Each of a spraying drone's six arms leaves the hub through a cut-out in the canopy. We need something on the arm that closes the gap against spray mist and stops the thin canopy edge from chafing the paint.

Measured from the hub's centre, the arm is a constant 76 x 50 mm box with 8 mm corners out to 215 mm; beyond that it only gets smaller. It is 76 mm wide at its axis, and its sides lean in by 1 degree above and below that. The cut-out is 81.4 mm wide at its top, which lies 27.7 mm above the arm's axis. It widens downward by 1 degree a side, to 82.4 mm at the axis, and it is open below. On four arms the hub plate ends at 185.8 mm and the canopy wall runs from 194 to 196.5 mm. On the two side arms the plate ends at 171.5 mm and the wall runs from 174 to 176.5 mm. One part should serve all six. There is no load beyond vibration. We build 1,800 a year.

The part has to fill a narrow gap, stay put without glue and suit two different spacings. Press-moulded EPDM stands the weather and stretches over the arm from its thinner end.

The bore is 0.5 mm a side smaller than the arm, so the collar grips. A band 9 mm long sits in the cut-out. It is 81 mm wide as moulded, but stretching over the arm pushes it out by nearly 0.5 mm a side, so it stands 3 mm off the arm. That leaves about 0.2 mm at its sides, from the arm's axis up, and nothing over its top: there the canopy's edge squeezes the rubber by about 0.3 mm, and the canopy must be pressed down that far while it is screwed on.

At one end a 3 mm rib stands 6 mm off the arm once it is fitted. That reaches 3.3 mm above the cut-out's top and about 2.8 mm past its sides, so mist has no straight way in. On four arms the rib sits inside the canopy. On the side arms only 2.5 mm lies between plate and wall, too little for the rib, so the same collar is turned round and its rib sits outside.

CAD program (CadQuery, mm):

```python
"""Root collar. x runs along the arm's axis from the collar's ribbed end, not from the hub's centre."""

import math
import cadquery as cq

DRAFT = 1
SLOPE = math.tan(math.radians(DRAFT))
ROOT_W = 76
ROOT_H = 50
ROOT_CORNER = 8
COLLAR_BAND, COLLAR_L, COLLAR_RIB, COLLAR_RIB_T, COLLAR_GRIP = 2.5, 9, 5.5, 3, 0.5


def arm_section(x, width, height, corner):
    """A rounded box across the arm, whose sides lean in above and below the axis, as the arm's do."""
    lean = math.radians(DRAFT)
    cz = height / 2 - corner
    cy = width / 2 - cz * SLOPE - corner / math.cos(lean)
    side, middle, top = [(cy + corner * math.cos(a), cz + corner * math.sin(a)) for a in (lean, math.pi / 4, math.pi / 2)]
    return (
        cq.Workplane("YZ")
        .workplane(offset=x)
        .moveTo(width / 2, 0)
        .lineTo(*side)
        .threePointArc(middle, top)
        .lineTo(-top[0], top[1])
        .threePointArc((-middle[0], middle[1]), (-side[0], side[1]))
        .lineTo(-width / 2, 0)
        .mirrorX()
    )


def root_section(x, grown=0):
    return arm_section(x, ROOT_W + 2 * grown, ROOT_H + 2 * grown, ROOT_CORNER + grown)


collar = (
    root_section(0, COLLAR_BAND).extrude(COLLAR_L)
    .union(root_section(0, COLLAR_RIB).extrude(COLLAR_RIB_T))
    .cut(root_section(0, -COLLAR_GRIP).extrude(COLLAR_L))
)

result = collar
```
